- Holds an encoder's code disc square and central on the rear end of a motor shaft.
- Datum: the motor's rear face; distances run away from the motor.
- Shaft: 4.99 diameter, ending at 10.5. A flat 0.5 deep runs from 4.5 to the end.
- Code disc: foil 0.05 thick, 22 outside, 10.04 bore; its front side belongs at 3.8.
- A fixed optical reader straddles the disc. Its body begins 7.3 from the axis and stands from 0 to 8, with a 1.6 gap around the disc.
- The hub must be adjustable along the shaft at assembly and removable later.
- 5,000 rpm, dry, up to about 85 °C; it drives only the disc.
- Quantity: 600 a year.

The foil cannot keep itself flat, so the hub needs a true face behind it. I turn the hub from aluminium 6061-T6, with the disc's seat and the bore cut in one chucking.

The flange is 13 across and 1.5 thick. It supports the foil on a ring 1.0 wide and still clears the reader by 0.8. A 10 mm barrel centres the disc, which is bonded on.

A groove in the flange's face, 0.5 wide and 0.3 deep, relieves the barrel's foot. A tool with a nose radius of 0.2 leaves that radius in the corner, and in a plain corner the foil, only 0.02 clear of the barrel all round, would ride on it about 0.1 off its seat. In the groove the radius ends 0.1 below the seat.

The bore is 5.02, so the hub slides on the shaft by hand and can be set lengthwise until the disc runs in the middle of the reader's gap. Its play of 0.03 on the shaft and the disc's 0.04 on the barrel put the disc at most 0.035 off centre.

An M2.5 thread for a set screw lies 4.7 from the front end, over the shaft's flat. The barrel gives it 2.5 of thread, enough for a part that carries no load. The total length is 7.5.

The model, in build123d:

```python
"""Disc hub. z = 0 is its front end, 2.3 from the motor's rear face; z runs away from the motor."""

from build123d import *

LEAD = 0.3                                      # lead-in chamfer
M25 = 2.5
HUB_D, HUB_L, HUB_FLANGE_D, HUB_FLANGE_T, HUB_SCREW_AT = 10, 7.5, 13, 1.5, 4.7
HUB_BORE = 5.02
RELIEF_W, RELIEF_DEPTH = 0.5, 0.3               # groove at the barrel's foot, which keeps the tool's nose radius below the disc's seat
UP = (Align.CENTER, Align.CENTER, Align.MIN)


def turned(points):
    """The half section of a round piece, from (diameter, z) corners."""
    with BuildSketch(Plane.XZ) as half:
        with BuildLine():
            Polyline(*[(d / 2, z) for d, z in points], close=True)
        make_face()
    return half.sketch


def disc_hub_profile():
    return [(HUB_BORE, LEAD), (HUB_BORE + 2 * LEAD, 0), (HUB_FLANGE_D, 0), (HUB_FLANGE_D, HUB_FLANGE_T), (HUB_D + 2 * RELIEF_W, HUB_FLANGE_T),
            (HUB_D + 2 * RELIEF_W, HUB_FLANGE_T - RELIEF_DEPTH), (HUB_D, HUB_FLANGE_T - RELIEF_DEPTH), (HUB_D, HUB_L - LEAD), (HUB_D - 2 * LEAD, HUB_L), (HUB_BORE, HUB_L)]


with BuildPart() as hub:
    revolve(turned(disc_hub_profile()), Axis.Z)
    with Locations(Location((0, 0, HUB_SCREW_AT), (-90, 0, 0))):
        Cylinder(M25 / 2, HUB_D, align=UP, mode=Mode.SUBTRACT)

result = hub.part
```
